Four of these hang a drone's equipment deck from two horizontal tubes of 12 mm, and each must slide along its tube and lock by hand tool from the side. From the tube's axis, the deck's upper face lies 61 mm below; its M3 screws come up from beneath, 9 mm to each side. At two of the four, an upright panel also lies against the hanger's face and is held by one M3 screw 17 mm below the axis. Above the axis 25 mm are free. A hard landing pulls 12 N on one hanger; the craft flies in dry air, and every gram counts. Make 80 a year.

The load is tiny, so the shape follows the screws and the mass. Apart from the holes for the pinch and foot screws and a 0.3 mm chamfer at each mouth of the bore, all features lie in one outline, milled from 6061-T6 bar 6 mm thick.

A ring of 18 mm outside grips the tube in a 12.03 mm bore. It continues upward as an ear, split by a 0.6 mm slit. An M3 screw 13.5 mm above the axis draws the ear shut from the side: a clear hole in one lip, a thread in the other. Loosened, the hanger slides along the tube.

Downward a column 10 mm wide ends in a foot of 24 x 7 mm, with two M3 threads for the deck. Rounded corners of 2.4 mm join column and foot.

Four 6 mm holes lighten the column. They leave 2 mm at each side, or 24 mm² in all, so 12 N makes 0.5 MPa. An M3 thread above them takes the panel's screw, and every hanger has it, so all four are alike.

CAD program (OpenSCAD, mm):

```openscad
// Payload hanger, drawn upside down: z runs from the tube's axis down to the deck.

$fn = 96;
eps = 0.01;

PLATE_T = 2;
M3 = 3;
M3_FREE = 3.4;
EDGE = 0.3;
SLIT_W = 0.6;       // a slit closes before its tube yields
CLAMP_PLAY = 0.03;  // the bore's play while the screw is slack
RAIL_Z = 275;
RAIL_D = 12;
HANGER_T = 6;
HANGER_RING = 18;
HANGER_WAIST = 10;
HANGER_FOOT = [24, 7];
HANGER_SCREW_X = 9;
EAR_L = 18;
PINCH_Z = 13.5;
PANEL_SCREW_DROP = 17;
DROP_EYES = [26, 33.5, 41, 48.5];  // lightening holes, from the rail
DROP_EYE_D = 6;
PAYLOAD_Z = 212;
DROP_REACH = RAIL_Z - PAYLOAD_Z - PLATE_T;

// Round holes, to be cut from a sketch.
module pierce(points, d) {
    for (p = points)
        translate(p) circle(d = d);
}

// Chamfers on the mouths of a bore along y, in the faces at y = -t/2 and t/2.
module lead_ins(d, t) {
    for (s = [1, -1])
        translate([0, s * t / 2, 0])
            rotate([-90 * s, 0, 0])
                translate([0, 0, -EDGE - eps])
                    cylinder(r1 = d / 2 - eps, r2 = d / 2 + EDGE + eps, h = EDGE + 2 * eps);
}

module outline(reach) {
    // rounds the inner corners at the ring and the foot
    offset(r = -2.4) offset(delta = 2.4) {
        translate([-HANGER_WAIST / 2, -EAR_L])
            square([HANGER_WAIST, EAR_L + reach]);
        circle(d = HANGER_RING);
        translate([-HANGER_FOOT[0] / 2, reach - HANGER_FOOT[1]])
            square(HANGER_FOOT);
    }
}

// A slit ring about the rail (y), with its foot at z = reach; the pinch screw comes from +x.
module hanger(reach, panel_screw = false) {
    difference() {
        rotate([90, 0, 0])
            linear_extrude(HANGER_T, center = true)
                difference() {
                    outline(reach);
                    pierce([[0, 0]], RAIL_D + CLAMP_PLAY);
                    translate([-SLIT_W / 2, -EAR_L - eps])
                        square([SLIT_W, EAR_L + eps]);
                    if (panel_screw) {
                        pierce([[0, PANEL_SCREW_DROP]], M3);
                        pierce([for (z = DROP_EYES) [0, z]], DROP_EYE_D);
                    }
                }

        lead_ins(RAIL_D + CLAMP_PLAY, HANGER_T);

        for (x = [HANGER_SCREW_X, -HANGER_SCREW_X])
            translate([x, 0, reach - HANGER_FOOT[1] - 1])
                cylinder(d = M3, h = HANGER_FOOT[1] + 1 + eps);

        for (screw = [[1, M3_FREE], [-1, M3]])
            translate([0, 0, -PINCH_Z])
                rotate([0, 90 * screw[0], 0])
                    cylinder(d = screw[1], h = HANGER_RING);
    }
}

hanger(DROP_REACH, panel_screw = true);
```
